- Hollow spindle that joins a robot's forearm to its roll bearing and ring gear.
- Datum: front face of the bearing's inner ring; forward is plus.
- Behind it: inner ring (80 mm bore, 22 wide), then a ring gear of the same bore. Both have ten holes for M5 on a 97 mm circle; in the gear, two opposite ones are threaded.
- An 80 mm lip seal runs from −106 to −96, a 110 mm one from 14 to 26.
- Forearm face at 33, with an 80 mm recess 5 deep, eight M5 threads and two 6 mm dowel holes on the 97 mm circle.
- A pipe with leads on it passes through, reaching 36 mm from the axis.
- Peak torque 200 N m; tilt about 1,000 N m in hard starts.
- Grease inside, coolant outside. 3,000 a year.

The hub centres bearing, gear and forearm on one axis and gives both seals a track, so it is one turned piece with ground seats and tracks. 42CrMo4 bar, bought tempered to 30 HRC, needs no hardening after turning.

The 73 mm bore clears the leads by 0.5 mm and leaves a 3.5 mm wall in the 80 mm tube. The tube runs back to −112, past the rear seal. In front, a collar 110 mm across and 33 mm long is both the bearing's shoulder and the front seal's track; a 4 mm spigot centres the forearm. The seals' lips want a lead-in 2 to 3 mm deep, and a 0.6 mm chamfer is too short to open them. So the tube's rear end has a cone 2.25 mm deep and 5 mm long, which stops 1 mm short of the rear seal and leaves a flat rim of 0.6 mm. The collar's front edge has no room for one: the counterbores of the two front screws come within 2 mm of it, and a lead-in of 2.75 mm would open them to the coolant. It keeps its 0.6 mm chamfer, and the front seal goes on over a thin mounting sleeve, before the forearm is on.

Eight long M5 pass through gear, bearing and hub into the forearm. They fill eight of ten even places, with sums of cos² and sin² of 3 and 5, so tilt loads the worst one, 36° from a gap, with 1,000 / 0.0485 × √((cos 36° / 3)² + (sin 36° / 5)²) = 6.1 kN, a little over half the 11 kN preload of class 12.9. Two more, sunk from the front, hold the set together before the forearm is on. Two 6 mm dowels pass the torque on to the forearm, at 200 / 0.097 = 2.1 kN each. Anaerobic sealant on the front face keeps coolant out of the screw holes, which lead back to the grease.

The model, in build123d:

```python
"""J4 hub."""

import math
from collections import namedtuple
from build123d import *

LEAD, FLARE = 0.6, 2.5  # lead-in chamfers; mouths that cables leave
REAR_LEAD = (2.25, 5)  # depth and length of the cone that opens the rear seal's lip; in front the counterbores leave no room for one
PLAY = 0.04
DRILL_POINT = 140
Metric = namedtuple("Metric", "pitch core clear head sink key")
M = {
    3: Metric(0.5, 2.5, 3.4, 5.5, 6, 2.5),
    4: Metric(0.7, 3.3, 4.5, 7, 7.5, 3),
    5: Metric(0.8, 4.2, 5.5, 8.5, 10, 4),
    6: Metric(1, 5, 6.6, 10, 11, 5),
    8: Metric(1.25, 6.8, 9, 13, 15, 6),
    10: Metric(1.5, 8.5, 11, 16, 18, 8),
    12: Metric(1.75, 10.2, 13.5, 18, 20, 10),
}
J4_BEARING_X = 250
J4_BEARING = (80, 165, 22)
J4_INNER_CIRCLE = 97
HUB_BORE = 73
FOREARM_BACK = 305
Z = Vector(0, 0, 1)


def at_z(z):
    return Plane.XY.offset(z)


def polar(r, angle, about=(0, 0)):
    return (about[0] + r * math.cos(math.radians(angle)), about[1] + r * math.sin(math.radians(angle)))


def ring(d, count, start=0, about=(0, 0)):
    return [polar(d / 2, start + 360 * k / count, about) for k in range(count)]


def spots(plane, points):
    return [plane.from_local_coords(tuple(p)) for p in points]


def outline(corners):
    """A face within corners (x, y) or (x, y, radius)."""
    points, bends = [Vector(*c[:2]) for c in corners], []
    for k, corner in enumerate(corners):
        here, radius = points[k], corner[2] if len(corner) > 2 else 0
        back, on = (points[k - 1] - here).normalized(), (points[(k + 1) % len(points)] - here).normalized()
        if radius:
            half = math.acos(back.dot(on)) / 2
            leg, rise = radius / math.tan(half), radius / math.sin(half) - radius
            bends.append((here + back * leg, here + (back + on).normalized() * rise, here + on * leg))
        else:
            bends.append((here,))
    edges = []
    for bend, following in zip(bends, bends[1:] + bends[:1]):
        if len(bend) == 3:
            edges.append(Edge.make_three_point_arc(*bend))
        edges.append(Edge.make_line(bend[-1], following[0]))
    return Face(Wire(edges))


def turned(profile, plane=Plane.XY):
    """A solid of revolution about the plane's normal, from corners (radius, height)."""
    return plane * Solid.revolve(Plane.XZ * outline(profile), 360, Axis.Z)


def facing(at, axis):
    return Plane(Vector(at), z_dir=axis)


class Drilled(namedtuple("Drilled", "points axis d depth sink sink_height reamed", defaults=(0, 0, False))):
    """Plain holes, from the points down; a counterbore, if any, rises from there."""

    def solids(self):
        r = self.d / 2
        mouth = [(0, self.sink_height), (self.sink / 2, self.sink_height), (self.sink / 2, 0), (r, 0)] if self.sink else [(0, 0.2), (r, 0.2)]
        tip = self.depth + r / math.tan(math.radians(DRILL_POINT / 2))
        return [turned(mouth + [(r, -self.depth), (0, -tip)], facing(p, self.axis)) for p in self.points]


def machine(features):
    """Cuts the features from the part that is being built."""
    for feature in features.values():
        add(feature.solids(), mode=Mode.SUBTRACT, clean=False)


J4_INNER_BOLTS = ring(J4_INNER_CIRCLE, 10)
SPINDLE_BOLTS, FOREARM_BOLTS = J4_INNER_BOLTS[::5], [p for k, p in enumerate(J4_INNER_BOLTS) if k % 5]
FOREARM_DOWELS = ring(J4_INNER_CIRCLE, 2, 90)


def stepped(outside, inside):
    """The profile of a turned piece from steps (diameter, z from, z to); a step marked "fit" gets its lead-ins, one marked "flared" wide ones."""

    def side(steps, way):
        points = []
        for k, (d, z0, z1, *fit) in enumerate(steps):
            r, lead = d / 2, FLARE if "flared" in fit else LEAD
            free = [fit and (not 0 <= j < len(steps) or way * (d - steps[j][0]) > 2 * lead) for j in (k - 1, k + 1)]
            points += [(r - way * lead, z0), (r, z0 + lead)] if free[0] else [(r, z0)]
            points += [(r, z1 - lead), (r - way * lead, z1)] if free[1] else [(r, z1)]
        return points

    return side(outside, 1), side(inside, -1)


class Round(namedtuple("Round", "outside inside holes gland", defaults=({}, None))):
    """A turned piece about Z, the holes that are drilled in it afterwards, and its O-ring groove."""

    sides = property(lambda self: stepped(self.outside, self.inside))


def clearance(z, points, size, depth, sunk=0):
    """Screw holes from z down; a counterbore, if sunk, rises from there."""
    return Drilled(spots(at_z(z), points), Z, M[size].clear, depth + 1, sunk and M[size].sink, sunk)


HUB_X = J4_BEARING_X + J4_BEARING[2]  # the J4 hub's z = 0
HUB_T = FOREARM_BACK - HUB_X
J4_HUB = Round(  # two screws from the front hold bearing and ring gear on it; eight from the back go through all three into the forearm
    [(J4_BEARING[0] - 0.01, -112, 0, "fit"), (110, 0, HUB_T, "fit"), (J4_BEARING[0] - PLAY, HUB_T, HUB_T + 4, "fit")],
    [(HUB_BORE, -112, HUB_T + 4, "fit")],
    dict(
        screws=Drilled(spots(at_z(HUB_T - 10), SPINDLE_BOLTS), Z, M[5].clear, HUB_T - 9, 9, 10),
        forearm_screws=clearance(HUB_T, FOREARM_BOLTS, 5, HUB_T),
        dowels=Drilled(spots(at_z(HUB_T), FOREARM_DOWELS), Z, 6, 8, reamed=True),
    ),
)
piece = J4_HUB

outside, inside = piece.sides
outside[:2] = [(outside[1][0] - REAR_LEAD[0], -112), (outside[1][0], REAR_LEAD[1] - 112)]  # in place of the rear chamfer
with BuildPart() as part:
    revolve(Plane.XZ * outline(outside + inside[::-1]), Axis.Z)
    if piece.gland:
        add(piece.gland.solids(), mode=Mode.SUBTRACT)
    machine(piece.holes)

result = part.part
```
